- Tip piece that carries one short needle at a slant, for bursting balloons under water. It is replaced together with its needle when that bends.
- Datum: centre of the holder's foot; x forward, z up.
- Holder: brass, 11 mm across at the foot, with a 5 mm bore going up 7 mm. An M3 set screw comes in from the front, 3.5 mm above the foot.
- Needle: 1 mm wire, 30 mm long. It leans 18 degrees forward, and its point must lie 13.5 mm ahead and 36 mm below the datum.
- It must always point forward, whoever fits it.
- Forces are a few newtons at most. Ten a year, plus spares.

The details are small: a 1.1 mm hole at an angle and a close spigot. Resin printing makes both in one go, and the load is light enough for it.

The spigot is 4.8 mm across and 6.5 long, so it slides into the bore and stops on the foot before it reaches the bottom. A flat 2 mm from its axis faces forward. The set screw bears on it, which holds the piece. The flat alone would not point it for every fitter: the round bore takes a plain spigot at any angle, and the screw can grip its round side just as well, with the needle astray by up to 180 degrees. So the top face has a rib behind the spigot, 1.8 mm wide and 5 high, which ends 0.2 mm inside the rim. The holder's designer is asked for a slot to match in the back of the foot, 2 mm wide and 5.5 deep, milled from below and open from the bore to the outside. Without the slot the piece doesn't seat at all; with it, it seats on the foot only with the needle forward. At any other angle the rib stops the spigot 1.5 mm into the bore, and the set screw, whose lower edge is 2 mm above the foot, can't grip it.

Below the foot the body starts at the holder's 11 mm, so there is no step to catch a balloon. It bends forward as it thins to 8 and then 5 mm, and its end face stands square to the needle.

The needle is bonded 8 mm deep in that face. The other 22 mm stand out and bring the point to its place.

CAD program (CadQuery, mm):

```python
"""Needle nose. Carries the short needle at its slant and is changed with it; the flat on its spigot faces forward, to the set screw,
and the rib behind the spigot enters the slot asked for in the holder's foot only that way round.

x is forward and z up, but z = 0 is the holder's top: the datum at the centre of its foot lies at z = -20.
"""

from math import cos, radians, sin, sqrt, tan
import cadquery as cq

HOLDER_NECK_D = 11
HOLDER_L = 20
NOSE_BORE = 5
NOSE_DEPTH = 7
NOSE_PLAY = 0.2
NOSE_FLAT = 2
NOSE_RIB = (5.3, 1.8, 5)  # reach behind the axis, width, height; the holder still needs its slot, 2 wide and 5.5 deep
TIP_ROWS = [(0, -HOLDER_L, HOLDER_NECK_D), (3, -24, 8)]  # x, z, diameter
TIP_SLANT, TIP_NOSE_L, TIP_NOSE_D = 18, 12, 5
NEEDLE_HOLE = 1.1
NEEDLE_SEAT = 8


def blind_hole(diameter, depth):
    """A drilled hole with its 118 degree point, from z = 0 down."""
    r = diameter / 2
    return (
        cq.Workplane("XZ")
        .polyline([(0, 0), (0, -depth - r / tan(radians(59))), (r, -depth), (r, 0)])
        .close()
        .revolve(360, (0, 0), (0, 1))
    )


TIP_WAY = cq.Vector(sin(radians(TIP_SLANT)), 0, -cos(radians(TIP_SLANT)))
TIP_NOSE = cq.Plane(
    cq.Vector(TIP_ROWS[-1][0], 0, TIP_ROWS[-1][1]) + TIP_WAY * TIP_NOSE_L, xDir=(0, 1, 0), normal=TIP_WAY
)

sections = [
    cq.Workplane(cq.Plane((x, 0, z), xDir=(0, 1, 0), normal=(0, 0, -1))).circle(diameter / 2).val()
    for x, z, diameter in TIP_ROWS
]
sections.append(cq.Workplane(TIP_NOSE).circle(TIP_NOSE_D / 2).val())
nose = cq.Workplane(obj=cq.Solid.makeLoft(sections))

spigot_r = (NOSE_BORE - NOSE_PLAY) / 2
flat_y = sqrt(spigot_r**2 - NOSE_FLAT**2)
spigot = (
    cq.Workplane("XY", origin=(0, 0, -HOLDER_L))
    .moveTo(NOSE_FLAT, flat_y)
    .threePointArc((-spigot_r, 0), (NOSE_FLAT, -flat_y))
    .close()
    .extrude(NOSE_DEPTH - 0.5)
)

# the rib that lets it seat only with the needle forward
rib = cq.Workplane("XY", origin=(-NOSE_RIB[0], 0, -HOLDER_L)).box(*NOSE_RIB, centered=(False, True, False))

needle_hole = blind_hole(NEEDLE_HOLE, NEEDLE_SEAT).val().moved(TIP_NOSE.location)

result = nose.union(spigot).union(rib).cut(cq.Workplane(obj=needle_hole))
```
